Design the repeating link of a small robot's track; we use 312,000 a year. Put the origin on one hinge pin at the track's outer edge, y inward; the next pin is 7.8 mm away.

Pins are 1.2 mm steel, pushed in from the outer edge, 43.5 mm long under a 2.4 mm head. A knurl of 1.35 mm covers the first 4 mm and must hold in one link; the next link swings.

The sprocket has two rings of 20 teeth, 2 mm thick, at y 0.8 to 2.8 and 29.5 to 31.5. Their root radius is 23.1 mm and the pins' 24.9 mm. Wheels are pairs of discs, 24.4 mm in radius, from y -0.5 to 4.6 and 24.2 to 34.5. Between the discs you may reach 7.5 mm inside the pin line. Screw heads on the frame begin at y 45.9.

The track pulls 10 N, a link may carry 27 N, and skidding pushes it sideways with up to 16 N. Each hinge bends 18° round the sprocket.

Side forces from skidding shape this link as much as the pull does. Two guide horns, centred at y 5.8 and 23, run between the wheel discs with 0.3 mm each side. They reach 7 mm inside the pin line and taper to 0.8 mm, so a shifted link finds its way back.

The link is moulded in PA6, which is tough and slides well on steel. The mould parts in the plane of the pins, and a slide from each edge cores both bores. The gate is on the inner lug, where no tooth passes.

Four fingers enter pockets in the next link's 44 mm cross bar with 0.2 mm at each side. The bar's bore is 1.25 mm, so only the knurl grips. The fingers' is 1.45 mm, set 0.1 mm toward the bar, which puts the play on the slack side and keeps the pitch when taut. The bar is round, 1.7 mm in radius, where teeth and wheels bear, and a 4.2 mm window admits the inner teeth.

The model, in build123d:

```python
"""Track link."""

import math
from build123d import *

PITCH = 7.8
TRACK_W = 44
KNUCKLE_R, HINGE_GAP = 1.7, 0.2
BAR_TOP, BAR_W, BAR_END_L, BAR_END_H = 3.2, 2.4, 4.5, 1.7
BAR_NOTCH_Y, BAR_NOTCH_W, BAR_NOTCH_DEEP = (13.2, 23.6, 34), 1.8, 0.4
LUG_SLOT_Y, LUG_SLOT_L, LUG_SLOT_W, LUG_SLOT_FLOOR = 2.6, 2.6, 1, 1.8
FINGERS = ((5.8, 9.6), (14.6, 20.4), (25, 28.4), (35.2, 39.6))
WEB_FROM, WEB_TO, WEB_UNDER, WEB_TOP, WEB_EDGE = 3.4, 41.2, -1.4, 0, 2
RIB_T, RIB_TOP, RIB_SPREAD = 0.8, KNUCKLE_R + HINGE_GAP, 1.2
WINDOW_FROM, WINDOW_TO = FINGERS[2][1], 32.6
HORN_Y, HORN_T, HORN_ROOT, HORN_TIP, HORN_TOP = (5.8, 23), 1.8, 3.6, 2.6, -7
HORN_SHOULDER, HORN_TIP_T = -3.2, 0.8  # from its shoulder on, the flank that guides tapers to the tip
WEB_BEVEL, WEB_BEVEL_H = 0.5, 0.9  # under each edge that a tooth passes
POCKET_CORNER = 0.4
BAR_BORE, FINGER_BORE = 1.25, 1.45  # only the knurl's crests grip the bar; the fingers swing on the shank
FINGER_BORE_X = 0.1  # the play lies on the slack side of the pin, so a taut track keeps the sprocket's pitch
DRAFT = 1
LEAD = 0.3


def lean(height):
    """How far a drafted wall moves over that height."""
    return abs(height) * math.tan(math.radians(DRAFT))


across = lambda y: Plane.XZ.offset(-y)
with BuildPart() as link:
    # Fingers, chamfered to find their pockets
    for y0, y1 in FINGERS:
        with BuildSketch(across(y0)):
            Circle(KNUCKLE_R)
            with Locations((0, WEB_UNDER)):
                Rectangle(WEB_EDGE + RIB_T, KNUCKLE_R - WEB_UNDER, align=Align.MIN)
        extrude(amount=y0 - y1)
    chamfer([e for side in link.faces().filter_by(Plane.XZ) for e in side.edges().sort_by(Axis.X)[:-1]], LEAD)

    # Web, with a window for the inner sprocket's teeth
    with BuildSketch(Plane.XY.offset(WEB_UNDER)):
        for y0, y1 in ((WEB_FROM, WINDOW_FROM), (WINDOW_TO, WEB_TO)):
            with Locations((WEB_EDGE, y0)):
                Rectangle(PITCH - WEB_EDGE, y1 - y0, align=Align.MIN)
    extrude(amount=WEB_TOP - WEB_UNDER)

    # Ribs: two from each finger toward the bar, which all reach but the one beside the window, cut short by a pocket; and one along the web's edge between them
    with BuildSketch(Plane.XY.offset(WEB_TOP)):
        for y0, y1 in FINGERS:
            for y, outward in ((y0, -1), (y1, 1)):
                spread = 0 if y == WINDOW_FROM else outward * RIB_SPREAD
                with BuildLine():
                    Polyline((WEB_EDGE, y), (PITCH, y + spread), (PITCH, y + spread - outward * RIB_T), (WEB_EDGE, y - outward * RIB_T), close=True)
                make_face()
        for y0, y1 in ((FINGERS[0][1], FINGERS[1][0]), (FINGERS[1][1], FINGERS[2][0])):
            with Locations((WEB_EDGE, y0 - RIB_T / 2)):
                Rectangle(RIB_T, y1 - y0 + RIB_T, align=Align.MIN)
        with Locations((PITCH / 2, WINDOW_TO)):
            Rectangle(1.5 * RIB_T, FINGERS[3][0] - WINDOW_TO, align=(Align.CENTER, Align.MIN))
    extrude(amount=RIB_TOP - WEB_TOP)

    # Guide horns, which run between the wheels' two discs
    drafted = HORN_T - 4 * lean(HORN_TOP - WEB_UNDER)
    for y in HORN_Y:
        with BuildSketch(Plane.XY.offset(WEB_UNDER)):
            with Locations((PITCH / 2, y)):
                Rectangle(HORN_ROOT, HORN_T)
        with BuildSketch(Plane.XY.offset(HORN_TOP)):
            with Locations((PITCH / 2, y)):
                Rectangle(HORN_TIP, drafted)
        loft(ruled=True)
    fillet(link.edges().group_by(Axis.Z)[0].filter_by(Axis.Y), 0.45 * HORN_TIP)

    # Lead-ins that draw a link back into line: the horns' flanks toward the rims, and the web's edges beside the teeth
    with BuildSketch(Plane.YZ):
        for y, outward in zip(HORN_Y, (-1, 1)):
            flank, tip = y + outward * HORN_T / 2, y + outward * (HORN_TIP_T - drafted / 2)
            with BuildLine():
                Polyline((flank, HORN_SHOULDER), (tip, HORN_TOP), (flank, HORN_TOP), close=True)
            make_face()
        for y, inward in ((WEB_FROM, 1), (WINDOW_FROM, -1), (WINDOW_TO, 1)):
            with BuildLine():
                Polyline((y, WEB_UNDER + WEB_BEVEL_H), (y + 2 * inward * WEB_BEVEL, WEB_UNDER - WEB_BEVEL_H), (y, WEB_UNDER - WEB_BEVEL_H), close=True)
            make_face()
    extrude(amount=PITCH, both=True, mode=Mode.SUBTRACT)

    # Cross bar with a lug at each end: round where the wheels and the teeth bear, tapered toward the ground
    with BuildSketch(across(0)):
        with BuildLine():
            foot = ThreePointArc((PITCH - KNUCKLE_R, 0), (PITCH, -KNUCKLE_R), (PITCH + KNUCKLE_R, 0))
            Polyline(foot @ 1, (PITCH + BAR_W / 2, BAR_TOP), (PITCH - BAR_W / 2, BAR_TOP), foot @ 0)
        make_face()
    extrude(amount=-TRACK_W)
    with BuildSketch(Plane.YZ):
        for edge, inward in ((0, 1), (TRACK_W, -1)):
            with BuildLine():
                nose = TangentArc((edge + inward * BAR_END_L, BAR_TOP), (edge, BAR_END_H), tangent=(-inward, 0))
                Polyline(nose @ 1, (edge, BAR_TOP), nose @ 0)
            make_face()
        with Locations([(y, BAR_TOP) for y in BAR_NOTCH_Y]):
            Rectangle(BAR_NOTCH_W, 2 * BAR_NOTCH_DEEP)
    extrude(amount=2 * PITCH, mode=Mode.SUBTRACT)
    with BuildSketch(Plane.XY.offset(LUG_SLOT_FLOOR)):
        with Locations((PITCH, LUG_SLOT_Y), (PITCH, TRACK_W - LUG_SLOT_Y)):
            SlotOverall(LUG_SLOT_L, LUG_SLOT_W, rotation=90)
    extrude(amount=BAR_TOP, mode=Mode.SUBTRACT)

    # Pockets under the bar for the next link's fingers, flared at the mouth
    room, mouth = KNUCKLE_R + HINGE_GAP, -KNUCKLE_R
    with BuildSketch(Plane.YZ.offset(PITCH)) as pockets:
        for y0, y1 in ((y0 - HINGE_GAP, y1 + HINGE_GAP) for y0, y1 in FINGERS):
            with BuildLine():
                Polyline((y0, room), (y0, mouth + LEAD), (y0 - 2 * LEAD, mouth - LEAD), (y1 + 2 * LEAD, mouth - LEAD), (y1, mouth + LEAD), (y1, room), close=True)
            make_face()
        fillet(pockets.vertices().group_by(Axis.Y)[-1], POCKET_CORNER)
    extrude(amount=room, both=True, mode=Mode.SUBTRACT)

    # Bores; the bar's is countersunk where the pin goes in
    with BuildSketch(across(0)):
        with Locations((FINGER_BORE_X, 0)):
            Circle(FINGER_BORE / 2)
        with Locations((PITCH, 0)):
            Circle(BAR_BORE / 2)
    extrude(amount=-TRACK_W, mode=Mode.SUBTRACT)
    chamfer(link.edges().filter_by(GeomType.CIRCLE).group_by(Axis.Y)[0].sort_by(SortBy.RADIUS)[0], LEAD)

result = link.part
```
